Two printed arms carry a roller between them and must swing as one, even if a cube lifts only one side. This part ties them together.

- The arms' inner faces are parallel and 114 mm apart. Each arm is 3.6 mm thick there and has a 3.4 mm hole for an M3 x 10 screw, on a common axis.
- That axis swings on a radius of 58 mm about the arms' pivot. At the top of the swing, cables pass 3.5 mm above it.
- A cube caught by the roller can press on the middle of the span with up to 7 N.
- The arms must stay parallel, so that the roller's bearings do not bind.
- Clean and dry surroundings.
- Quantity: one a year.

The cables leave room for a radius of less than 3.5 mm, so I take 6 mm bar. In aluminium, 7 N at the middle gives 7 x 114 / 4 / 21.2 mm³ = 9 MPa and bends the rod by 0.05 mm. A printed rod of that size would bend about 1.7 mm.

The rod is turned from 6061: faced to 114 mm, then drilled and tapped M3 at both ends. Square end faces matter most, because the screws pull the arms flat against them and so keep the arms parallel. The threads are 10 mm long, more than the screws reach, with 3 mm of drilled hole beyond for the tap. The ends are chamfered by 0.3 mm so that no burr holds an arm off its face.

The model, in build123d:

```python
"""Arm rod."""

from math import radians, tan
from build123d import *

END_THREAD = 10
ARM_X = 57
ARM_ROD_D = 6


def turned(*corners):
    """The half section of a round piece about Z, from corners (radius, z)."""
    with BuildSketch(Plane.XZ) as section:
        Polygon(*corners, align=None)
    return section.sketch


def drill_point(d):
    """The length of a 118 degree drill's point."""
    return d / 2 * tan(radians(31))


def tap_ends(half, thread, ends=(1, -1)):
    """A blind tapped hole in each of these ends."""
    core = {3: 2.5, 4: 3.3}[thread] / 2
    depth = END_THREAD + 3
    hole = [(0, half), (thread / 2, half), (thread / 2, half - END_THREAD), (core, half - END_THREAD), (core, half - depth), (0, half - depth - drill_point(2 * core))]
    for s in ends:
        revolve(turned(*[(r, s * z) for r, z in hole]), Axis.Z, mode=Mode.SUBTRACT)


d = ARM_ROD_D
half = ARM_X
thread = 3
ends = (1, -1)

with BuildPart() as rod:
    Cylinder(d / 2, 2 * half)
    chamfer(rod.edges().filter_by(GeomType.CIRCLE), 0.3)
    tap_ends(half, thread, ends)

result = rod.part
```
